This part gives a robotic lawn mower its grip on wet grass. Two are needed per mower, 20,000 a year.

Requirements:
- It sits on a polypropylene wheel rim, 34 mm wide, with a radius of 103 mm in the middle and 102.7 mm at the edges.
- The axle stands 112.5 mm over the ground.
- The wheel carries up to 70 N and drives with 4 N m, 8 N m at peak, in both directions.
- It must not creep round the rim or come off sideways when the mower turns on the spot.
- Speed is 40 rpm. It should roll without a marked thump on paving.
- Outdoors all season: rain, sun, soil and grass juice.

Creep on the rim is the first worry, so the tyre is TPE injection moulded straight over the polypropylene wheel, with a grade that bonds to it. At 8 N m the bond carries 8 / 0.103 = 78 N over some 22,000 mm², almost nothing.

The band is about 4 mm thick, to a radius of 107 mm. Lugs rise from there to 112.5 mm, which the axle height fixes, so 5.5 mm can bite into turf. There are two rows of 22 lugs, each about 6 mm wide. The rows are staggered by half a pitch, so a lug meets the ground every 16 mm instead of every 32 mm and the wheel rolls more evenly.

The mould parts between the rows. Band and lugs fall away slightly from that middle line to both edges, which lets the halves open without slides.

The part in CadQuery (millimetres):

```python
"""Tyre."""

import cadquery as cq

WHEEL_R, TREAD_R, WHEEL_RIM_R, LUGS, TREAD_LUG = 112.5, 107, 103, 22, 6
TYRE = (22, 56)


def lug_outline(z, r, w):
    """A lug's section at height z, out to radius r and w to each side, with its outer corners rounded."""
    corner = w - 0.5
    return (
        cq.Workplane("XY", origin=(0, 0, z))
        .moveTo(TREAD_R - 2, -w)
        .lineTo(r - corner, -w)
        .tangentArcPoint((r, -w + corner), relative=False)
        .lineTo(r, w - corner)
        .tangentArcPoint((r - corner, w), relative=False)
        .lineTo(TREAD_R - 2, w)
        .close()
        .val()
    )


def make_tyre():
    (inner, outer), middle = TYRE, sum(TYRE) / 2
    tyre = (
        cq.Workplane("XZ")
        .polyline([
            (WHEEL_RIM_R - 0.3, inner), (TREAD_R - 0.4, inner), (TREAD_R, middle),
            (TREAD_R - 0.4, outer), (WHEEL_RIM_R - 0.3, outer), (WHEEL_RIM_R, middle),
        ])
        .close()
        .revolve(360, (0, 0, 0), (0, 1, 0))
    )
    for end, start in ((inner, 90), (outer, 90 + 180 / LUGS)):  # two rows of lugs, staggered
        lug = cq.Solid.makeLoft(
            [
                lug_outline(middle, WHEEL_R, TREAD_LUG / 2),
                lug_outline(end, WHEEL_R - 0.2, TREAD_LUG / 2 - 0.2),
            ],
            True,
        )
        lugs = cq.Workplane("XY").polarArray(0, start, 360, LUGS).eachpoint(lambda loc: lug.moved(loc))
        tyre = tyre.union(lugs)
    return tyre


result = make_tyre()
```
